The top of our mirror stand needs a cover. The post is a white powder-coated steel tube, 30 mm across. Taking its upper end as zero, the flange of an inner plug stands 3.5 mm above it, 29.5 mm across, with pin holes in its top that shouldn't be seen.

Two chromed 7 mm arms leave the sides of the post, and their upper surface is 15 mm below zero, so stay above that. The cover carries no load, but it must not rattle or lift off when somebody grabs the stand there. It should go on in one push, after the arms are in place, and match the white plastic of the base. The room may be damp. We need 20,000 a year.

A moulded ABS cup does this in one piece, with no screw or glue. It is 33 mm across and 15 mm high, with a 2 mm top and a side wall of about 1.2 mm. The inside is 13 mm deep: the top rests on the plug's flange and the skirt covers 9.5 mm of the post, ending 5.5 mm above the arms.

A plain bore tight enough to grip would depend on the tube, its coating and the moulding all being exact. The bore is therefore 0.2 to 0.3 mm clear of the bare tube all round, and eight small crush ribs do the gripping. They overlap the bare tube by about 0.05 mm near the mouth and 0.13 mm at the tube's end, or 0.12 and 0.2 mm with a usual 0.07 mm of powder coat, so the cap starts easily and tightens as it goes down.

The ribs start 1 mm above the lower edge, which leaves a plain lead-in. Inside and outside taper for release from the mould, and the top edge has a 1.5 mm radius.

The model, in OpenSCAD:

```openscad
// Cap, with z = 0 at its lower edge, 9.5 mm below the tube's end.

$fn = 96;

WALL = 2; // top
POST_D = 30;
CAP_D = 33;
CAP_H = 15;
CAP_GRIP = 0.35;
CAP_RIB = 1.2;

bore = POST_D / 2 + 0.15;
depth = CAP_H - WALL;

draft = 0.15; // on the radius, over the full height
fillet = 1.5;

// crush ribs
module ribs() {
    for (a = [0 : 45 : 315])
        rotate(a)
            translate([(POST_D - CAP_GRIP + CAP_RIB) / 2, 0, 1])
                cylinder(h = depth, r1 = CAP_RIB / 2 - 0.13, r2 = CAP_RIB / 2);
}

module shell() {
    // the top fillet is tangent to the top and to the drafted side
    tilt = atan(draft / CAP_H);
    steps = 24;
    x = CAP_D / 2 - draft * (CAP_H - fillet) / CAP_H - fillet / cos(tilt);
    z = CAP_H - fillet;
    arc = [
        for (i = [0 : steps])
            let (a = 90 - (90 - tilt) * i / steps)
                [x + fillet * cos(a), z + fillet * sin(a)]
    ];

    rotate_extrude()
        polygon(concat(
            [[0, CAP_H]],
            arc,
            [[CAP_D / 2, 0], [bore + draft, 0], [bore, depth], [0, depth]]
        ));
}

module cap() {
    union() {
        shell();
        ribs();
    }
}

cap();
```
